- Purpose: links a water piston to the crank that raises a toy figure from its crouch.
- Datum: the piston's pressure face. The crank pin's axis is 18.8 mm from it.
- Bore: 9 mm and 15.5 mm deep. Two prongs, 4 mm wide, carry its wall on by 4 mm, on the two sides that lie in the rocking plane.
- The pressure face works between 1.4 and 9 mm from the bore's floor.
- The barrel is itself pinned and rocks, so nothing else keeps rod and barrel in line.
- Crank pin: 3.75 mm, with 4.5 mm between crank and cap.
- A ledge stops the rod's end at full height, 3.5 mm beyond the pin's centre.
- A given seal, 4.5 mm long, grips a 5.2 mm head from 1.2 to 2.7 mm, and a 3.6 mm neck.
- Push: up to 54 N. Water and a little oil.
- 50,000 a year.

A rod pinned at one end, in a barrel pinned at the other, can fold where they slide. The rod has to provide the straightness itself.

I make it a flat blade, 3.2 mm thick, in the rocking plane. Behind the piston its edges widen to 8.75 mm, up to 11.5 mm from the pressure face, and run in the bore and then along the prongs. At full height about 6 mm of land and edge is still guided. Beyond that the blade narrows to 5 mm.

The eye is 7 mm across, so its rim meets the ledge at 3.5 mm. It is 4 mm thick with a 4 mm hole, which gives 0.25 mm of play on the pin. At 54 N the 3.6 mm neck, the smallest section, sees 5.3 MPa. The eye works harder when that push holds it against the ledge, for its 1.5 mm rim then bends over the hole. Taken as a free ring of 2.75 mm mean radius, it sees 0.318 × 54 × 2.75 / (4 × 1.5² / 6) = 31 MPa. ABS yields at about 40 MPa, so it holds, but with little to spare.

The mould parts at mid-thickness and draws along the pin's axis, so the eye's hole needs no side core.

The model, in CadQuery:

```python
"""Squat rod. It is pinned at one end and its barrel at the other: its edges run in the bore and the prongs, and keep the two in line."""

import math
import cadquery as cq

WALL = 1.5
GAP = 0.25                                # running play, on a diameter or end to end
BORE = 4
SMALL_BORE = 9
BARREL_FLOOR = 4                          # from the barrel's pivot axis to the bottom of the bore
SEAL_LONG = 4.5
HEAD_FROM, HEAD_TO = 1.2, 2.7             # the piston head inside the seal
HEAD_D, NECK_D = 5.2, 3.6
PISTON_LONG = 6
ROD_HALF = 2
EYE_D = 7
HIP = (42, 63)
SQUAT_AXIS = (56, 43.5)
CRANK = 11
CRANK_ANGLE = 15
SQUAT_TRUNNION = (22, -44)
SQUAT_WATER = 4.7
SQUAT_GUIDE = 11.5                                     # from the piston's face, so far the rod's edges run in that bore

SHAFT = (SQUAT_AXIS[0] - HIP[0], SQUAT_AXIS[1] - HIP[1])
CRANK_PIN = (
    SHAFT[0] + CRANK * math.cos(math.radians(CRANK_ANGLE)),
    SHAFT[1] + CRANK * math.sin(math.radians(CRANK_ANGLE)),
)
SQUAT_ROD = math.dist(SQUAT_TRUNNION, CRANK_PIN) - BARREL_FLOOR - SQUAT_WATER


def turned(rows):
    """A solid of revolution through rows of (distance along it, diameter)."""
    profile = [(0, rows[0][0]), *((d / 2, s) for s, d in rows), (0, rows[-1][0])]
    return cq.Workplane("XY").polyline(profile).close().revolve(360, (0, 0), (0, 1))


def land(y, d, long=WALL):
    """A round land on a rod; its faces are coned for draft."""
    return turned([(y, 3), (y + 0.15, d), (y + long - 0.15, d), (y + long, 3)])


def piston():
    """The head that the seal is stretched over, and the land behind it."""
    head = turned([
        (HEAD_FROM, HEAD_D - 0.6),
        (HEAD_FROM + 0.3, HEAD_D),
        (HEAD_TO, HEAD_D),
        (HEAD_TO, NECK_D),
        (SEAL_LONG + 0.5, NECK_D),
    ])
    return head.union(land(SEAL_LONG, SMALL_BORE - GAP))


high, half, d = 5, ROD_HALF - 0.4, SMALL_BORE - GAP

bar_from = PISTON_LONG - 0.5
bar = (
    cq.Workplane("YZ")
    .center((bar_from + SQUAT_ROD) / 2, 0)
    .rect(SQUAT_ROD - bar_from, high)
    .extrude(half, both=True)
)
eye = cq.Workplane("YZ").center(SQUAT_ROD, 0).circle(EYE_D / 2).extrude(ROD_HALF, both=True)
pin_hole = cq.Workplane("YZ").center(SQUAT_ROD, 0).circle(BORE / 2).extrude(ROD_HALF + 1, both=True)

edges = turned([
    (SEAL_LONG + 0.3, d - 0.6),
    (SEAL_LONG + 0.6, d),
    (SQUAT_GUIDE, d),
    (SQUAT_GUIDE + 2, high),
]).intersect(
    cq.Workplane("YZ").center(SQUAT_ROD / 2, 0).rect(SQUAT_ROD, 2 * d).extrude(half, both=True)
)

result = bar.union(eye).union(piston()).cut(pin_hole).union(edges)
```
